This is the deep half of a toy gearmotor's housing, closed by a lid.

Datum: X runs from the axle's centre toward the motor, Y up, Z along the axle.

- Bracket legs clamp the housing at Z = ±9.5 with 4 mm bolts at X 20.5, Y ±8. The lid meets it at Z = 4.
- Output hub: 5.8 mm journal at X 0, ending at Z -9.5. It carries a loose gear, radius 9.5, back at Z -2, that needs an end stop.
- Gear pin: 2 mm, at X 12, from Z -7.4.
- Crown gear on that pin: back at Z -5, radius 8.2. The motor's pinion presses its rim toward -Z at X 19 to 20.
- Motor: 20 x 15 x 25 mm, 15 mm along Z, front face at X 25.2, centre at Z -0.75, nose 6 mm, tail 10 mm across and 2 mm long.
- All parts drop in along -Z.
- Four 2 mm tapping screws hold the lid.
- The axle may be forced with 0.13 N m.
- 50,000 a year.

At 50,000 a year a mould pays, and ABS holds its size and takes tapping screws. The shell is 13.5 mm deep with 1.2 mm walls. Everything opens toward the lid, so parts drop in and the mould needs no slides.

The motor lies with its flat 0.05 mm above the floor, in two cradle ribs. Its nose drops into a 6.1 mm slot that is open at the seam.

The output hub runs in a 6.0 mm bore, 2 mm long, and a boss round it stops the loose gear. The gear pin stands 2.35 mm deep in a blind boss. A 1 mm rib ends 0.05 mm behind the crown gear's rim, where the motor's pinion pushes it, so the rim can't tilt out of mesh.

The clamping bolts pass through solid bosses. They take the axle's torque at 0.13 / 0.016 = 8 N each. The lid's screws cut their thread in 1.6 mm pilot holes.

The part in CadQuery (millimetres):

```python
"""Gear case."""

import math
import cadquery as cq

PLAY = 0.2  # running clearance of a moulded bore, on the diameter
LEAD_IN = 0.3
DRAFT, BORE_DRAFT = 1, 0.6
CORNER_R, ROOT_R = 0.6, 0.3  # inside the housings: between wall and floor, and at the roots of ribs and bosses
CASE_HALF, CASE_SEAM, CASE_WALL, CASE_EDGE = 9.5, 4, 1.2, 1
CASE_NOSE, CASE_SIDE, CASE_STEP, CASE_END = 11.2, 12.1, 49.5, 55
CASE_BOSS = 2.4
ROOM_R, REAR_BOSS_R = 0.8, 2  # upright corners of the rooms; the rear bosses are rounded clear of the motor's end
FRONT_SCREW, REAR_SCREW = (6.5, 10.6), (CASE_END - CASE_BOSS, 8.7)
CASE_SCREWS = [(x, side * y) for x, y in (FRONT_SCREW, REAR_SCREW) for side in (1, -1)]
SCREW_PILOT = 1.6
CROSS_BOLT_X, CROSS_BOLT_Y, CROSS_BOLT_HOLE, CROSS_BOLT_BOSS = 20.5, 8, 4.4, 3.1
CROSS_BOLTS = [(CROSS_BOLT_X, side * CROSS_BOLT_Y) for side in (1, -1)]
CASE_FLOOR = CASE_HALF - CASE_WALL
MOTOR_D, MOTOR_AF, MOTOR_L, MOTOR_X, MOTOR_Z = 20, 15, 25, 25.2, -0.75
MOTOR_NOSE_D = 6
CRADLES = (29, 45)
MODULE = 0.5
JOURNAL_PLAY = 0.15
PINION_TEETH = 12
WHEEL_TEETH = 36
PIN_X = MODULE * (PINION_TEETH + WHEEL_TEETH) / 2
PIN_D = 2
PIN_Z = -7.4
PIN_BOSS_D = 4.6
PIN_PLAY = 0.04
CROWN_Z = (-5, -3.8, -2.65, 0.45, 2.05)  # back, root of the teeth, their tips, end of the pinion, end of the hub
CROWN_FLOAT, CROWN_PAD_R, CROWN_PAD_W = 0.05, 6, 1  # a rib of the case backs the rim, under the motor's pinion
SECOND_Z = (-2, 0, 4.5)  # back, face of the wheel, end of the pinion
OUTPUT_HUB_D, OUTPUT_TAIL_D, JOURNAL_L, BEARING_BOSS_D = 6.1, 5.8, 2, 8.7
END_FLOAT = 0.1  # between the loose second gear and its stop


def tan(degrees):
    return math.tan(math.radians(degrees))


def level(z):
    return cq.Workplane("XY", origin=(0, 0, z))


def rounded(face, radius, points):
    """The face with the corners that lie nearest to the points rounded."""
    corners = [min(face.Vertices(), key=lambda v: math.dist(v.toTuple()[:2], p)) for p in points]
    return face.fillet2D(radius, corners)


def rooted(rib):
    """A rib or boss on its foot, with its root rounded; the foot lies in the floor."""
    floor = rib.faces("|Z").filter(lambda f: len(f.innerWires()) > 0).val()
    return rib.newObject(floor.innerWires()[0].Edges()).fillet(ROOT_R)


def round_boss(d, z0, z1):
    foot = level(z0).circle(d / 2 + ROOT_R + 0.1).extrude(-0.1)
    return rooted(foot.union(level(z0).circle(d / 2).extrude(z1 - z0, taper=DRAFT)))


def straight_rib(size, z0, z1, angle=DRAFT):
    length, width = size
    margin = 2 * (ROOT_R + 0.1)
    foot = level(z0).rect(length + margin, width + margin).extrude(-0.1)
    return rooted(foot.union(level(z0).rect(length, width).extrude(z1 - z0, taper=angle)))


def plain_bore(d, z0, z1, lead_in=LEAD_IN):
    """The room of a round bore with a lead-in at both ends."""
    return (
        cq.Workplane("XZ")
        .polyline([(0, z0), (d / 2 + lead_in, z0), (d / 2, z0 + lead_in), (d / 2, z1 - lead_in), (d / 2 + lead_in, z1), (0, z1)])
        .close()
        .revolve(360, (0, 0, 0), (0, 1, 0))
    )


def cored_hole(d, z0, z1, lead_in=LEAD_IN):
    """The room of a hole of that size at its mouth z0, which narrows toward z1 by the draft of its core pin."""
    way = math.copysign(1, z1 - z0)
    return (
        cq.Workplane("XZ")
        .polyline([(0, z0), (d / 2 + lead_in, z0), (d / 2, z0 + way * lead_in), (d / 2 - abs(z1 - z0) * tan(BORE_DRAFT), z1), (0, z1)])
        .close()
        .revolve(360, (0, 0, 0), (0, 1, 0))
    )


def case_outline():
    x, y = FRONT_SCREW
    neck = x - math.sqrt(CASE_BOSS**2 - (CASE_NOSE - y) ** 2)
    heel = x + math.sqrt(CASE_BOSS**2 - (CASE_SIDE - y) ** 2)
    tail = REAR_SCREW[1] + CASE_BOSS
    outline = (
        level(CASE_SEAM)
        .moveTo(0, CASE_NOSE)
        .lineTo(neck, CASE_NOSE)
        .threePointArc((x, y + CASE_BOSS), (heel, CASE_SIDE))
        .lineTo(CASE_STEP - 1, CASE_SIDE)
        .lineTo(CASE_STEP + 1, tail)
        .lineTo(REAR_SCREW[0], tail)
        .tangentArcPoint((CASE_END, REAR_SCREW[1]), relative=False)
        .lineTo(CASE_END, -REAR_SCREW[1])
        .tangentArcPoint((REAR_SCREW[0], -tail), relative=False)
        .lineTo(CASE_STEP + 1, -tail)
        .lineTo(CASE_STEP - 1, -CASE_SIDE)
        .lineTo(heel, -CASE_SIDE)
        .threePointArc((x, -y - CASE_BOSS), (neck, -CASE_NOSE))
        .lineTo(0, -CASE_NOSE)
        .threePointArc((-CASE_NOSE, 0), (0, CASE_NOSE))
        .close()
    )
    blends = [(neck, CASE_NOSE), (heel, CASE_SIDE), (CASE_STEP - 1, CASE_SIDE), (CASE_STEP + 1, tail)]
    return rounded(cq.Face.makeFromWires(outline.val()), 2, [(u, s * v) for u, v in blends for s in (1, -1)])


def case_rooms():
    """The gear room and the motor room; what they leave between them are the bosses and the bulkhead."""
    nose, side = CASE_NOSE - CASE_WALL, CASE_SIDE - CASE_WALL
    bulkhead, back = MOTOR_X - CASE_WALL - 0.1, MOTOR_X + MOTOR_L + 0.1
    waist, bay = CROSS_BOLT_Y - CROSS_BOLT_BOSS, REAR_SCREW[1] - CASE_BOSS
    shoulder, (x, y), boss = CROSS_BOLT_X - CROSS_BOLT_BOSS, FRONT_SCREW, CASE_BOSS - 0.2
    outline = (
        level(CASE_SEAM)
        .moveTo(0, nose)
        .lineTo(x - boss, nose)
        .threePointArc((x, y - boss), (x + boss, side))
        .lineTo(shoulder, side)
        .lineTo(shoulder, CROSS_BOLT_Y)
        .tangentArcPoint((CROSS_BOLT_X, waist), relative=False)
        .lineTo(bulkhead, waist)
        .lineTo(bulkhead, -waist)
        .lineTo(CROSS_BOLT_X, -waist)
        .tangentArcPoint((shoulder, -CROSS_BOLT_Y), relative=False)
        .lineTo(shoulder, -side)
        .lineTo(x + boss, -side)
        .threePointArc((x, boss - y), (x - boss, -nose))
        .lineTo(0, -nose)
        .threePointArc((-nose, 0), (0, nose))
        .close()
    )
    inside = [(x - boss, nose), (x + boss, side), (shoulder, side), (bulkhead, waist)]
    gears = rounded(cq.Face.makeFromWires(outline.val()), ROOM_R, [(u, s * v) for u, v in inside for s in (1, -1)])

    half = [(MOTOR_X - 0.15, side), (CASE_STEP - 1.5, side), (back + 0.1, side - 0.7), (back + 0.1, bay), (CASE_END - CASE_WALL, bay)]
    outline = level(CASE_SEAM).polyline([(u, -v) for u, v in half] + half[::-1]).close()
    motor = rounded(cq.Face.makeFromWires(outline.val()), ROOM_R, [(u, s * v) for u, v in half[:3] + half[4:] for s in (1, -1)])
    motor = rounded(motor, REAR_BOSS_R, [(back + 0.1, bay), (back + 0.1, -bay)])
    return gears, motor


def motor_room(more=0.0):
    section = cq.Workplane("YZ", origin=(MOTOR_X, 0, MOTOR_Z))
    flats = cq.Workplane("YZ", origin=(MOTOR_X, 0, MOTOR_Z)).rect(2 * MOTOR_D, MOTOR_AF + more).extrude(MOTOR_L)
    return section.circle((MOTOR_D + more) / 2).extrude(MOTOR_L).intersect(flats)


def case_shell():
    """Walls, motor cradles, cross-bolt holes."""
    rib = straight_rib((CASE_WALL, 2 * (CASE_SIDE - CASE_WALL + PLAY)), -CASE_FLOOR, MOTOR_Z, DRAFT / 2)
    front, rear = [rib.translate((x, 0, 0)) for x in CRADLES]
    cradles = front.union(rear).cut(motor_room(0.1))

    shell = cq.Workplane(obj=case_outline()).extrude(-CASE_HALF - CASE_SEAM, taper=DRAFT)
    shell = shell.faces("<Z").edges().fillet(CASE_EDGE)
    for room in case_rooms():
        pocket = cq.Workplane(obj=room).extrude(-CASE_FLOOR - CASE_SEAM, taper=DRAFT / 2)
        shell = shell.cut(pocket.faces("<Z").edges().fillet(CORNER_R))
    shell = shell.union(cradles)
    for x, y in CROSS_BOLTS:
        shell = shell.cut(cored_hole(CROSS_BOLT_HOLE, CASE_SEAM, -CASE_FLOOR, LEAD_IN / 3).translate((x, y, 0)))
        shell = shell.cut(cored_hole(CROSS_BOLT_HOLE, -CASE_HALF, -CASE_FLOOR).translate((x, y, 0)))
    return shell


seat, pin_seat = SECOND_Z[0] - END_FLOAT, CROWN_Z[0] - CROWN_FLOAT

# stops the loose second gear, and is cut away where the crown gear passes
bearing = round_boss(BEARING_BOSS_D + 0.2, -CASE_FLOOR, seat).cut(
    cq.Workplane("XY", origin=(BEARING_BOSS_D / 2 + 1, 0, seat))
    .rect(BEARING_BOSS_D - 1, 2 * BEARING_BOSS_D)
    .extrude(pin_seat - 0.3 - seat, taper=DRAFT)
)

case = (
    case_shell()
    .union(bearing)
    .cut(plain_bore(OUTPUT_TAIL_D + JOURNAL_PLAY + 2 * JOURNAL_L * tan(BORE_DRAFT), -CASE_HALF, JOURNAL_L - CASE_HALF, LEAD_IN / 3))
    .cut(cored_hole(OUTPUT_HUB_D + 2 * PLAY, seat, JOURNAL_L - CASE_HALF))
)

# blind boss of the gear pin
pin_boss = (
    round_boss(PIN_BOSS_D + 0.2, -CASE_FLOOR, pin_seat)
    .faces(">Z")
    .workplane()
    .cskHole(PIN_D + PIN_PLAY, PIN_D + 2 * LEAD_IN, 90, depth=pin_seat - PIN_Z)
)
case = case.union(pin_boss.translate((PIN_X, 0, 0)))

# rib that backs the crown gear's rim
start, end = PIN_X + CROWN_PAD_R, MOTOR_X - CASE_WALL
case = case.union(straight_rib((end - start, CROWN_PAD_W), -CASE_FLOOR, pin_seat).translate(((start + end) / 2, 0, 0)))

# slot for the motor's nose
r = MOTOR_NOSE_D / 2 + 0.05
case = case.cut(
    cq.Workplane("YZ", origin=(MOTOR_X - 2 * CASE_WALL, 0, 0))
    .moveTo(-r, MOTOR_Z)
    .threePointArc((0, MOTOR_Z - r), (r, MOTOR_Z))
    .lineTo(r + 0.3, CASE_SEAM)
    .lineTo(-r - 0.3, CASE_SEAM)
    .close()
    .extrude(3 * CASE_WALL)
)

for x, y in CASE_SCREWS:
    case = case.cut(cored_hole(SCREW_PILOT, CASE_SEAM, -CASE_FLOOR).translate((x, y, 0)))

result = case
```
